- An axle leaves a sheet-steel body through a 45 mm hole. This part carries the shaft seal that closes the gap.
- The seal is 28 × 40 × 7 mm and runs on the axle's 28 mm collar at up to 75 rpm.
- The body's wall is 2 mm thick and flat. Three M5 nuts sit in it on a 68 mm circle round the hole, evenly spaced.
- The axle's bearings are bolted down separately, so its centre may lie up to 1.5 mm off the hole's.
- An O-ring of 50 × 2 mm seals against the wall.
- The wheel hub begins 43 mm outside the wall.
- Salt slush is thrown straight at it.
- 1,200 a year.

The seal has to follow the axle, not the hole, so the holder floats until it is tightened. Its three holes are 8.5 mm for M5 screws. That gives 1.75 mm each way, more than the 1.5 mm asked. The screws need flanged heads, 11.8 mm wide, which still cover the holes at 1.5 mm off; a plain M5 cap head is 8.5 mm wide and would slip in.

It is turned from 6061 bar and anodised, which stands the salt and keeps the seat true. The 40 mm seat is 7 mm deep, bored in the same chucking as the 30 mm bore, so the two are concentric. The bore clears the collar by 1 mm all round.

A 54 mm recess, 1.5 mm deep, in the back holds the O-ring and squeezes its 2 mm cord by a quarter. Between recess and seal 3.5 mm of metal remain. At 82 mm outside diameter each screw hole has 2.75 mm of metal on both sides, towards the rim and towards the recess. The holder is 12 mm thick and stays well clear of the hub.

The model, in build123d:

```python
"""Seal holder."""

from math import cos, radians, sin
from build123d import *

HOLDER_D = 82
HOLDER_T = 12
HOLDER_BORE = 30
HOLDER_PCD = 68
HOLDER_SCREWS = 3
HOLDER_HOLE = 8.5                                                             # wide for M5: the holder is centred on the axle, then tightened
SEAL_D = 40
SEAL_T = 7
O_RING_D = 54
O_RING_SEAT = 1.5
ON_FLOOR = (Align.CENTER, Align.CENTER, Align.MIN)


def polar(r, angle):
    return r * cos(radians(angle)), r * sin(radians(angle))


def turned(*points):
    """Half section of a round piece, as radius and height."""
    with BuildSketch(Plane.XZ) as half:
        Polygon(*points, align=None)
    return half.sketch


def holder_screws():
    """The screws' places, as x and y from the holder's axis."""
    return [polar(HOLDER_PCD / 2, k * 360 / HOLDER_SCREWS) for k in range(HOLDER_SCREWS)]


r, seat, bore, floor = HOLDER_D / 2, SEAL_D / 2, HOLDER_BORE / 2, HOLDER_T - SEAL_T
with BuildPart() as holder:
    revolve(turned((bore, 0), (r, 0), (r, HOLDER_T - 1), (r - 1, HOLDER_T), (seat + 0.5, HOLDER_T), (seat, HOLDER_T - 1), (seat, floor), (bore, floor)))
    Cylinder(O_RING_D / 2, O_RING_SEAT, align=ON_FLOOR, mode=Mode.SUBTRACT)
    with Locations(*holder_screws()):
        Hole(HOLDER_HOLE / 2)

result = holder.part
```
